A spraying drone needs a tank for 16 litres of crop chemicals. Datum: centre of the square frame, at the rails' top.

- Frame: 314 mm clear inside. Six pads, 18 × 16, stand 8 high on the side rails, 170 from the middle.
- The tank enters from above, then slides forward under the front rail.
- Neighbours: nose 127 ahead, above the frame only; bolt ends under the front rail, 56 down, 76 to each side; cables along the back of the front rail, 135 ahead, to 51 down; sensor cables 190 ahead, from 64 down; leg sockets under the frame's corners, 214 from the middle along the diagonals; battery 61 behind; antenna mast 59.5 behind, at the right rail; cables 146 to each side, at rail height, and 148 where they drop behind the middle, to 84 down; pump heads below, tops 156 down, inner sides 93 from the middle.
- Hold-downs: flat toes 2.7 thick on the rails, reaching in to 114, at 76 ahead (30 wide) and from 44 to 61 behind.
- Necks to be welded on: one with an 87.8 spigot for filling, whose skirt, 105.6 inside, hangs 9.5 down round its seat; three with 24.8 for vent, drain and outlet. The vent opens at 5 mbar each way.
- Little liquid may stay behind, and it must not press on the battery.
- 3 g landings, 0.1 bar, sun.
- 2,000 a year.

A hollow body with a waist and a sump, at 2,000 a year, suits rotation moulding: the mould is cheap and needs no core. HDPE resists the chemicals and can be welded to the necks. It must be a UV-stabilised grade, as plain HDPE turns brittle in the sun. The wall is 3 mm.

Shoulders 400 wide rest on the pads. At 3 g the liquid presses 471 N on 1,728 mm², or 0.27 MPa. The waist is 278 wide, 7 mm clear of the cables on each side. The belly, 292 wide and 240 long, passes down through the frame and then runs forward under the rail. Between the pumps a sump 176 wide, 5 mm clear on each side, collects the last liquid for drain and outlet.

Grooves in the waist take the four toes and stop the tank in every direction. The flat rear wall would bulge toward the battery, 5 mm away, so two hollow ribs, 30 deep with flanks at 15°, stiffen it. Ribs 22 deep with flanks at 25° would not be enough: at 0.1 bar a rib carries 87 mm of wall, or 0.87 N/mm, over 300 mm; hinged at its ends, with 25,000 mm⁴ and 900 MPa, it would bow 4.1 mm, and the toes leave 1.5 mm of play, 5.6 mm in all. The deeper rib has 53,000 mm⁴ and bows 1.9 mm. Should the vent stick and a 3 g landing add 4.4 kPa to the 0.1 bar, it bows 2.8 mm, which leaves 0.7 mm. That holds for a cool wall. At 50 °C in the sun HDPE keeps only about half its stiffness: at 0.1 bar the rib then bows 3.8 mm, with the play 5.3 mm, and the wall touches the battery. So the vent must still work whenever the battery is in, and the tank is pressure-tested without the battery. With the vent opening at 5 mbar, a 3 g landing bows the hot rib 1.9 mm, which leaves 1.6 mm. The extra depth costs 0.07 litres, and the tank still holds about 16.1. The filler stands on a slanted stub at the left shoulder. All openings are cut after moulding, to fit the spigots.

CAD program (build123d, mm):

```python
"""Tank. The origin is the frame's centre at the rails' mid-height, 19.05 below the brief's datum. The front is toward -Y; left, as seen from the front, is -X."""

import functools
import math
from build123d import *

FRAME = 170  # centre to rail centre
RAIL_H = 38.1
SPIGOT_BOLTS = (49, 94)  # the rails' bolts, from where the rails' middle lines meet
MOUNT_AT = FRAME - SPIGOT_BOLTS[1]  # the front toes' middle, so far ahead of the frame's centre
TOP, CROWN_X, SHOULDER_ANGLE, BODY_X, SHELF = 130, 110, 24.5, 200, 27
TANK_WALL, TANK_EDGE, TANK_FRONT, TANK_REAR, WAIST_X = 3, 10, -123, 56, 139
TANK_RIB_X, TANK_RIB_W, TANK_RIB_DEPTH, TANK_RIB_Z, TANK_RIB_FLANK = 32, 12, 30, (-122, 84), 15  # two hollow ribs keep the rear wall off the battery; at 0.1 bar only while the wall is cool
TANK_X, TANK_LEDGE, TANK_BOTTOM, BELLY_FRONT, BELLY_CORNER, WAIST_CORNER = 146, -40, -130, -184, 40, 22
SUMP_X, SUMP_FOOT_X, SUMP_BOTTOM, SUMP_FRONT, SUMP_BLEND = 88, 58, -178, BELLY_FRONT + 4, 4
SUMP_STEP = 2  # the sump's rear wall stands ahead of the belly's, so that its blend runs all round
SUMP_SHOULDER, CHEEK_X, CHANNEL_TOP, CHANNEL_DEPTH = -127, 126, -70, 8  # a channel runs over the sump and slants down between it and the belly's cheeks
GROOVE_Y = 42.5
GROOVE_H = 14
TOE_X = 114
TOE_PLAY = 1.5
KEEPER_W = 30
NECKS_Y = -40
FILLER_X, FILLER_Z, FILLER_TILT, FILLER_D, FILLER_MOUTH, FILLER_NECK_H = -188, 156, 29, 104, 88, 22
STUB_L = 58
PLINTH_D = 112
PLINTH_DROP = 14
PLINTH_FLARE = 8
VENT_X = 56
VENT_NECK_H = 19
VENT_MOUTH = 25
OUTLET_Y = -105
UP = (Align.CENTER, Align.CENTER, Align.MIN)


def tan(degrees):
    return math.tan(math.radians(degrees))


def turn(corners, axis=Axis.Z, mode=Mode.ADD):
    """Revolves a half section: corners are (radius, place along the axis)."""
    with BuildSketch(Plane.XZ) as half:
        Polygon(*[(r, s) if axis.direction.Z else (s, r) for r, s in corners], align=None)
    return revolve(half.sketch, axis, mode=mode)


def drill(at, along, d, depth):
    """A plain hole from a point, along a direction."""
    with Locations(Plane(at, z_dir=along)):
        Cylinder(d / 2, depth, align=UP, mode=Mode.SUBTRACT)


def wall(a, b, lean):
    """An upright plane from a to b with the outside on the right, that leans inward as it rises."""
    out = Vector(b[1] - a[1], a[0] - b[0], 0).normalized()
    return Plane(a, z_dir=out + Vector(0, 0, tan(lean)))


def both_sides(*planes):
    return [Plane((side * p.origin.X, p.origin.Y, p.origin.Z), z_dir=(side * p.z_dir.X, p.z_dir.Y, p.z_dir.Z)) for p in planes for side in (1, -1)]


def level(z, way):
    return Plane((0, 0, z), z_dir=(0, 0, way))


def faceted(planes, edge=0, inset=0):
    """The convex body behind these planes, with rounded edges; an inset gives the room inside its wall."""
    with BuildPart() as body:
        Box(900, 900, 900)
        for plane in planes:
            split(bisect_by=plane.offset(-(edge or inset)), keep=Keep.BOTTOM)
        if edge:
            offset(amount=edge - inset, kind=Kind.ARC)
    return body.part


SHOULDER = Plane((CROWN_X, 0, TOP), z_dir=(tan(SHOULDER_ANGLE), 0, 1))
FILLER = Plane((FILLER_X, NECKS_Y, FILLER_Z), x_dir=(1, 0, tan(FILLER_TILT)), z_dir=(-tan(FILLER_TILT), 0, 1))
VENT = Plane((VENT_X, NECKS_Y, TOP + VENT_NECK_H))
DRAIN = Plane((0, NECKS_Y, SUMP_BOTTOM - VENT_NECK_H), x_dir=(1, 0, 0), z_dir=(0, 0, -1))
OUTLET = Plane((0, OUTLET_Y, SUMP_BOTTOM - VENT_NECK_H), x_dir=(1, 0, 0), z_dir=(0, 0, -1))
TANK_OPENINGS = [(FILLER.offset(-FILLER_NECK_H), FILLER_MOUTH), *[(lip.offset(-VENT_NECK_H), VENT_MOUTH) for lip in (VENT, DRAIN, OUTLET)]]


@functools.cache
def tank_body():
    """Shoulders on the frame, a waist through it, and the belly with its sump."""
    front, rear, flank = Plane.XZ.offset(-TANK_FRONT), Plane.ZX.offset(TANK_REAR), Plane.YZ.offset(TANK_X)
    cut_off = lambda x, y, size: wall((x - size, y, 0), (x, y + size, 0), 0)
    with BuildPart() as body:
        add(faceted([level(TOP, 1), level(SHELF, -1), front, rear, *both_sides(SHOULDER, Plane.YZ.offset(BODY_X))], TANK_EDGE))
        add(faceted([level(SHELF + 40, 1), level(TANK_LEDGE - 40, -1), front, rear, *both_sides(Plane.YZ.offset(WAIST_X), cut_off(WAIST_X, TANK_FRONT, WAIST_CORNER))], TANK_EDGE))
        with BuildPart() as belly:
            add(faceted([level(TANK_LEDGE, 1), level(TANK_BOTTOM, -1), Plane.XZ.offset(-BELLY_FRONT), rear, Plane((0, BELLY_FRONT + 12, TANK_BOTTOM), z_dir=(0, -4, -1)), *both_sides(flank, cut_off(TANK_X, BELLY_FRONT, BELLY_CORNER))], TANK_EDGE))
            add(faceted([Plane((0, BELLY_FRONT, CHANNEL_TOP), z_dir=(0, 0.5, 1)), Plane.ZX.offset(BELLY_FRONT + CHANNEL_DEPTH + 8), *both_sides(Plane((CHEEK_X, BELLY_FRONT, TANK_BOTTOM), z_dir=(1, 0.6, 1)))], TANK_EDGE / 2), mode=Mode.SUBTRACT)
            fillet(belly.edges(Select.NEW), TANK_EDGE / 2)
        add(faceted([level(CHANNEL_TOP - 14, 1), level(SUMP_BOTTOM, -1), Plane.XZ.offset(-SUMP_FRONT), rear.offset(-SUMP_STEP), Plane((0, SUMP_FRONT + 32, SUMP_BOTTOM), z_dir=(0, -1.15, -1)), Plane((0, 0, SUMP_BOTTOM), z_dir=(0, 0.15, -1)),
                     *both_sides(Plane.YZ.offset(SUMP_X), Plane((SUMP_FOOT_X, 0, SUMP_BOTTOM), z_dir=(1, 0, -1)), Plane((SUMP_X, 0, SUMP_SHOULDER), z_dir=(1, 0, 1.2)))], TANK_EDGE))
        fillet(body.edges(Select.NEW), SUMP_BLEND)
        for x in (TANK_RIB_X, -TANK_RIB_X):
            floor = TANK_REAR - TANK_RIB_DEPTH
            flanks = [Plane((x + way * TANK_RIB_W / 2, floor, 0), z_dir=(way, -tan(TANK_RIB_FLANK), 0)) for way in (1, -1)]
            ends = [Plane((x, floor, z), z_dir=(0, -1, way)) for z, way in zip(TANK_RIB_Z, (-1, 1))]
            add(faceted([Plane.XZ.offset(-floor), *flanks, *ends], TANK_EDGE / 2), mode=Mode.SUBTRACT)
            fillet(body.edges(Select.NEW), TANK_EDGE / 2)
        for side in (1, -1):  # grooves for the four toes, which hold the tank down and stop it on every side
            groove = [level(RAIL_H / 2 + GROOVE_H, 1), level(RAIL_H / 2, -1), Plane((side * (TOE_X - TOE_PLAY), 0, 0), z_dir=(-side, 0, 0))]
            add(faceted([*groove, Plane.XZ.offset(-GROOVE_Y)], TOE_PLAY), mode=Mode.SUBTRACT)
            add(faceted([*groove, Plane.ZX.offset(KEEPER_W / 2 + TOE_PLAY - MOUNT_AT), Plane((side * (WAIST_X + GROOVE_H), 0, 0), z_dir=(side, 0, 0))], TOE_PLAY), mode=Mode.SUBTRACT)
        with BuildPart(mode=Mode.PRIVATE) as stub:  # it widens to a plinth below the filling neck's skirt
            turn([(0, 0), (FILLER_D / 2, 0), (FILLER_D / 2, -PLINTH_DROP), (PLINTH_D / 2, -PLINTH_DROP - PLINTH_FLARE), (PLINTH_D / 2, -STUB_L), (0, -STUB_L)])
            fillet(stub.edges().filter_by(GeomType.CIRCLE).filter_by_position(Axis.Z, 1 - STUB_L, 1), 4)
        with Locations(FILLER.offset(-FILLER_NECK_H)):
            add(stub.part)
        fillet(body.edges(Select.NEW), TANK_EDGE)
    return body.part


moulded = False

with BuildPart() as tank:
    add(tank_body())
    offset(amount=-TANK_WALL, kind=Kind.ARC, mode=Mode.SUBTRACT)
    if not moulded:
        for seat, d in TANK_OPENINGS:
            drill(seat.origin, -seat.z_dir, d, TANK_WALL + 1)

result = tank.part
```
